We need an insert that presses a row of brass wires against a hardened rib. It works in a clamp and in a gripper, two in each, 240 a year.

The row has up to ten places on a 2.54 mm pitch, for wire of 0.6 to 1.5 mm; six wires over two rows are usual, 1.0 mm thick. The insert lies in a moving slide 36 wide and 10 thick, with a flat cap over it. Its body may begin 1.9 mm from the wires' centre line, and about 6 mm are free behind that, slide wall included.

The slide moves 1.2 mm at right angles to the wires. Open, the insert must clear a 1.0 mm wire by 0.8 mm. The clamp presses each wire with 440 N, and the wire must then not slip lengthwise under 176 N. Forty cycles a minute.

A smooth jaw would need friction of 0.2 on each side to hold 176 N with 440 N, which oily wire doesn't promise. So the jaw has teeth that bite about 0.1 mm. Four run across the wires, 0.6 high with 90° flanks, on a 1.25 mm pitch. I estimate that they hold 250 N; this must be tested.

The teeth are 24.4 mm long. Ten places span 22.86, and a 1.5 mm wire at each end makes 24.36.

O1 tool steel, milled, hardened and ground, keeps the edges sharp against brass. The body is 33.6 x 3.5 x 5 mm with round ends, so its seat is a plain slot cut with an end mill. It leaves 1.2 mm of the slide at each end. The backs are ground as a set, since a jaw that stood proud would take the other row's grip.

CAD program (build123d, mm):

```python
"""Wire jaw. Hardened. In the clamp its four teeth are driven about 0.1 into each wire with 440 N. By an estimate still to be tested
they hold it against 250 N, where 176 N is needed. The teeth point to -y from their roots at y = 0; the wires run along z, and with the jaw open
their centre line lies at y = -1.9."""

from build123d import *

JAW_L, JAW_T, JAW_H, TEETH, TOOTH_H, TOOTH_L = 33.6, 3.5, 5, 4, 0.6, 24.4
CUTS = Mode.SUBTRACT


def prism(points, low, high, plane=Plane.XY, corner=0, mode=Mode.ADD):
    """An outline on a plane, extruded from low to high along its normal; a point's third number is the radius of that corner."""
    with BuildSketch(plane.offset(low)) as outline:
        Polygon(*[p[:2] for p in points], align=None)
        if corner:
            fillet(outline.vertices(), corner)
        for x, y, radius in (p for p in points if len(p) == 3):
            fillet(outline.vertices().sort_by_distance((x, y))[0], radius)
    extrude(outline.sketch, high - low, dir=plane.z_dir, mode=mode)


def slots(length, width, points, low, high, turn=0, plane=Plane.XY, mode=CUTS):
    with BuildSketch(plane.offset(low)) as outline:
        with Locations(*points):
            SlotOverall(length, width, rotation=turn)
    extrude(outline.sketch, high - low, mode=mode)


pitch, w = JAW_H / TEETH, TOOTH_L / 2
teeth = [p for k in range(TEETH) for p in ((0, k * pitch), (-TOOTH_H, k * pitch + TOOTH_H), (-TOOTH_H, (k + 1) * pitch - TOOTH_H))]
with BuildPart() as jaw:
    slots(JAW_L, JAW_T, [(0, JAW_T / 2)], 0, JAW_H, mode=Mode.ADD)
    prism([*teeth, (0, JAW_H), (1, JAW_H), (1, 0)], -w, w, Plane.YZ)

result = jaw.part
```
